Two parallel aluminium cheeks, each 20 mm thick and 156 mm apart inside, guide a C-shaped arc that slides between them on rollers. Near its upper tip the pair needs a tie that keeps the distance, at a point 868 mm from the arc's centre, where both cheeks have an 11 mm hole. A side roller close by pushes one cheek outward with up to 5 kN. The arc's back slides past at a radius of 795 mm, and nothing may touch it. The gantry works in a clean, dry room, and 60 are built a year.

This is a strut that works in both directions, so its length matters most: 156 mm, faced square at both ends. I use round 6061 bar, because a lathe faces and taps it in simple set-ups.

With a diameter of 40 mm it seats broadly on each cheek, and its side still clears the passing arc by 868 - 20 - 795 = 53 mm. Each end has an M10 thread 26 mm deep for a screw through the cheek.

Where the threads run, 1,180 mm² of metal remain, so 5 kN pulls with only 4.2 MPa. The diameter is there for the seat, not for strength. Edges have 0.5 mm chamfers.

The part in CadQuery (millimetres):

```python
"""Horn spacer."""

import cadquery as cq

C_HALF = 75
CHEEK_IN = C_HALF + 3

result = (
    cq.Workplane("XY")
    .circle(40 / 2)
    .extrude(2 * CHEEK_IN)
    .faces("<Z or >Z")
    .chamfer(0.5)
    .cut(cq.Workplane("XY").circle(10 / 2).extrude(26))
    .cut(cq.Workplane("XY").workplane(offset=2 * CHEEK_IN).circle(10 / 2).extrude(-26))
)
```
